- Carries the rotor of a 750 W servo motor and drives the machine; 6000 rpm at most, 60,000 a year.
- Datum: the motor's mounting face; "behind" is away from the machine.
- Output end: 19 h6 to 40 mm in front, 6 x 6 x 22 mm key set 1 mm back from the tip, M6 end thread.
- Front bearing, 25 x 12 mm, from 0 to 12 behind. It must go on and come off over the output end, and be located from behind.
- Rotor core: 18 mm bore, from 20.45 to 57.45 behind, with inward tabs 2.95 wide and 1 high. A 4 mm ring with the same bore lies at each end.
- Rear bearing: 15 x 11 mm, front face 63 behind.
- Encoder hub: 1:10 conical socket, 9.9 mm at its mouth 76 behind, drawn on by an M3 screw; its floor is 81.5 behind.
- Loads: 392 N sideways 35 mm in front, 147 N axially, 8.36 N m.

Two bearings and an encoder have to run true on this part, so it is turned from C45 bar and its journals, output end and cone are ground.

- A 24 mm collar lets the 25 mm bearing pass over the output end. Behind the bearing a 28.4 mm shoulder locates it.
- From that shoulder the steps fall to 18.03, 15.012 and the cone, so core, rings, bearing and hub all go on from the rear.
- The 25.012 and 15.012 mm journals give the inner rings a press fit.
- The keyway is open at the tip and 3.5 mm deep. At 8.36 N m the key presses on its side, about 7.7 mm from the axis, with 1,090 N, or 18 MPa.
- A groove 1.2 mm deep takes the core's tabs. Nominal bending stress is worst at its front end: the rear bearing's 257 N, 49.5 mm away, gives about 27 MPa on the remaining 16.8 mm, low for C45.
- The cone ends 81 mm behind, 0.5 mm short of the hub's floor, so the hub seats on the taper alone.

The part in FreeCAD (millimetres):

```python
"""Shaft."""

from math import radians, tan

import FreeCAD as App
import Part
from FreeCAD import Vector

LEAD_IN = 0.3
TAP_DRILL = {2: 1.6, 2.5: 2.05, 3: 2.5, 4: 3.3, 6: 5}
FRONT_BEARING = (25, 47, 12, 32, 29.6)  # 6005, locked; it goes on and comes off over the shaft's end
REAR_BEARING = (15, 35, 11, 21.4, 20.4)  # 6202, sliding
JOURNAL_FIT = 0.012
FRONT_BEARING_END = -FRONT_BEARING[2]
REAR_BEARING_Z = -63
SHAFT_D, SHAFT_TIP, SHAFT_CHAMFER, SHOULDER_R = 19, 40, 0.5, 0.5
COLLAR_D, COLLAR_T = 24, 2
ABUTMENT_D = 28.4  # the shoulder behind the front bearing
KEY_W = 6
KEY_LENGTH = 22
KEY_DEPTH = 3.5
KEY_SETBACK = 1
KEY_END, KEYWAY_W = SHAFT_TIP - KEY_SETBACK - KEY_LENGTH, KEY_W - 0.02  # P9
END_THREAD, END_DRILLED, END_SINK = 10, 14, 7
SEAT_D, SEAT_KEY_W, SEAT_KEY_DEPTH = 18, 3, 1.2  # the rotor core's seat
TAIL_D, TAIL_TAPER, TAIL_Z, SHAFT_END = 10, 1 / 10, -75, -81  # the cone that centres and locks the encoder's hub
TAIL_THREAD, TAIL_DRILLED, TAIL_SINK = 8, 10, 4.5
STATOR_SHEET, STATOR_SHEETS = 0.35, 106
STACK = STATOR_SHEET * STATOR_SHEETS
CORE_REAR = -57.5
CORE_MIDDLE = CORE_REAR + STACK / 2
PRESS_FIT = 0.03
ROTOR_SHEET, ROTOR_SHEETS = 0.5, 74
ROTOR_STACK = ROTOR_SHEET * ROTOR_SHEETS
BALANCE_T = 4
ROTOR_FRONT = CORE_MIDDLE + ROTOR_STACK / 2
SEAT_Z = ROTOR_FRONT + BALANCE_T


def section(points):
    """The half section (diameter, z) of a round feature, ready to revolve."""
    corners = [Vector(d / 2, 0, z) for d, z in points]
    return Part.Face(Part.makePolygon(corners + corners[:1]))


def tapped_hole(size, thread, drilled, sink=None, sink_angle=90):
    """A blind tapped hole that enters downward at the origin."""
    core, sink = TAP_DRILL[size], sink or size + 2 * LEAD_IN
    profile = section([(0, 0), (sink, 0), (size, (size - sink) / 2 / tan(radians(sink_angle / 2))), (size, -thread), (core, -thread), (core, -drilled),
                       (0, -drilled - core / 2 / tan(radians(70)))])
    return profile.revolve(Vector(0, 0, 0), Vector(0, 0, 1), 360)


def slot(x, low, high, width, depth):
    """A slot along z between two end centres, from x outward."""
    r = width / 2
    a, b = Vector(x, -r, low), Vector(x, -r, high)
    c, d = Vector(x, r, high), Vector(x, r, low)
    wire = Part.Wire([Part.LineSegment(a, b).toShape(), Part.Arc(b, Vector(x, 0, high + r), c).toShape(),
                      Part.LineSegment(c, d).toShape(), Part.Arc(d, Vector(x, 0, low - r), a).toShape()])
    return Part.Face(wire).extrude(Vector(depth, 0, 0))


def tail_d(z):
    """The diameter of the shaft's cone."""
    return TAIL_D - (TAIL_Z - z) * TAIL_TAPER


def shaft_steps():
    """Diameter, front end and rear end of each step behind the abutment."""
    return [(SEAT_D + PRESS_FIT, SEAT_Z, REAR_BEARING_Z), (REAR_BEARING[0] + JOURNAL_FIT, REAR_BEARING_Z, TAIL_Z)]


journal, tip = FRONT_BEARING[0] + JOURNAL_FIT, tail_d(SHAFT_END)
outline = [(0, SHAFT_TIP), (SHAFT_D - 2 * SHAFT_CHAMFER, SHAFT_TIP), (SHAFT_D, SHAFT_TIP - SHAFT_CHAMFER), (SHAFT_D, COLLAR_T),
           (COLLAR_D - 2 * LEAD_IN, COLLAR_T), (COLLAR_D, COLLAR_T - LEAD_IN), (COLLAR_D, 0), (journal, (COLLAR_D - journal) / 2)]
outline += [(journal, FRONT_BEARING_END), (ABUTMENT_D, FRONT_BEARING_END), (ABUTMENT_D, SEAT_Z)]
for d, front, rear in shaft_steps():
    outline += [(d, front), (d, rear + LEAD_IN), (d - 2 * LEAD_IN, rear)]
outline += [(TAIL_D, TAIL_Z), (tail_d(SHAFT_END + LEAD_IN), SHAFT_END + LEAD_IN), (tip - 2 * LEAD_IN, SHAFT_END), (0, SHAFT_END)]

shaft = section(outline).revolve(Vector(0, 0, 0), Vector(0, 0, 1), 360)
shoulder = [e for e in shaft.Edges if isinstance(e.Curve, Part.Circle)
            and abs(e.Curve.Center.z - COLLAR_T) < 1e-4 and abs(e.Curve.Radius - SHAFT_D / 2) < 1e-4]
shaft = shaft.makeFillet(SHOULDER_R, shoulder)

# keyway, open at the tip
shaft = shaft.cut(slot(SHAFT_D / 2 - KEY_DEPTH, KEY_END, SHAFT_TIP + KEYWAY_W, KEYWAY_W, 2 * KEY_DEPTH))
# groove for the core's tabs
shaft = shaft.cut(slot(SEAT_D / 2 - SEAT_KEY_DEPTH, REAR_BEARING_Z - SEAT_KEY_W, ROTOR_FRONT, SEAT_KEY_W, 2 * SEAT_KEY_DEPTH))

end_hole = tapped_hole(6, END_THREAD, END_DRILLED, END_SINK)
end_hole.translate(Vector(0, 0, SHAFT_TIP))
shaft = shaft.cut(end_hole)

tail_hole = tapped_hole(3, TAIL_THREAD, TAIL_DRILLED, TAIL_SINK)
tail_hole.Placement = App.Placement(Vector(0, 0, SHAFT_END), App.Rotation(Vector(1, 0, 0), 180))
shaft = shaft.cut(tail_hole)

result = shaft
Part.show(result)
```
